Please design the piece that backs a toothed belt between its two wheels and also holds two side plates apart. It sits in the swinging track arms of a rescue robot; we need sixteen a year.

Measure from the first wheel's axis, along the arm's centre line. The wheels have a radius of 65.4 mm and stand at 0 and 290 mm; the second moves ±1.5 mm for tensioning, on an eccentric that also carries it up to 1.5 mm off the centre line, always to the same side. The plates' inner faces are 52 mm apart. Each has a row of six M3 screws at 65 to 225 mm, 32 mm apart and 55 mm off the centre line, which reach up to 10 mm into your piece. The belt is 50 mm wide, and its tooth tips pass 60.5 mm off the centre line. Rubble can push the belt inward with 600 N while it runs. Expect grit and no lubricant.

Belt teeth will rub on this piece without grease, so I make it of acetal, which slides dry and still holds a thread. It is routed from 10 mm sheet, and its back stands 60 mm off the centre line, 0.5 mm under the tooth tips. With the second wheel near mid-travel, the belt touches it only when something pushes. Beyond about 1.2 mm of travel either way, the eccentric brings one run of the belt onto the far end of its guide: at full travel the run has come in by 1.5 × 236.5 / 290 = 1.2 mm there, 0.7 mm more than the gap. Those teeth then rub all the time, but with less than 2% of the belt's pull (0.7 / 53.5 + 0.7 / 236.5), which dry acetal bears.

At 186 mm long it ends about 10 mm short of both wheels. Its full 52 mm width sets the distance between the plates.

A pocket 7 mm deep lightens the underside and leaves 3 mm under the belt. The solid rims beside it are 14 mm wide. They take the M3 threads, 10 mm deep, and carry most of the belt's push into the screws. The upper edges have 1.5 mm chamfers, so that the teeth ride on instead of catching.

The part in CadQuery (millimetres):

```python
"""Flipper guide. Spaces the plates and backs the belt between the wheels.

X runs along the arm, from a point 145 mm from the first wheel's axis; Y runs from plate to plate.
Z = 0 is the underside, 50 mm off the arm's centre line, and Z points to the belt.
"""

import cadquery as cq

THREAD_PITCH = {2: 0.4, 2.5: 0.45, 3: 0.5, 4: 0.7, 5: 0.8, 6: 1.0}
FLIPPER_INSIDE = 52
ROW_PITCH = 32
ROW_SCREWS = 6
GUIDE_LENGTH, GUIDE_THICK = 186, 10


def tapped(body, plane, d, depth):
    """A row of blind tapped holes, centred on the plane's origin; each is drilled three pitches deeper."""
    for diameter, deep in ((d, depth), (d - THREAD_PITCH[d], depth + 3 * THREAD_PITCH[d])):
        body = (
            body.copyWorkplane(cq.Workplane(plane))
            .rarray(ROW_PITCH, 1, ROW_SCREWS, 1)
            .hole(diameter, deep)
        )
    return body


guide = (
    cq.Workplane("XY")
    .box(GUIDE_LENGTH, FLIPPER_INSIDE, GUIDE_THICK, centered=(True, True, False))
    .edges("|Z")
    .fillet(2)
    .faces(">Z")
    .edges()
    .chamfer(1.5)
)
pocket = (
    cq.Workplane("XY")
    .box(GUIDE_LENGTH - 12, FLIPPER_INSIDE - 28, 7, centered=(True, True, False))
    .edges("|Z")
    .fillet(6)
)
guide = guide.cut(pocket)
for way in (-1, 1):
    side = cq.Plane(origin=(0, way * FLIPPER_INSIDE / 2, GUIDE_THICK / 2), xDir=(1, 0, 0), normal=(0, way, 0))
    guide = tapped(guide, side, 3, 10)

result = guide
```
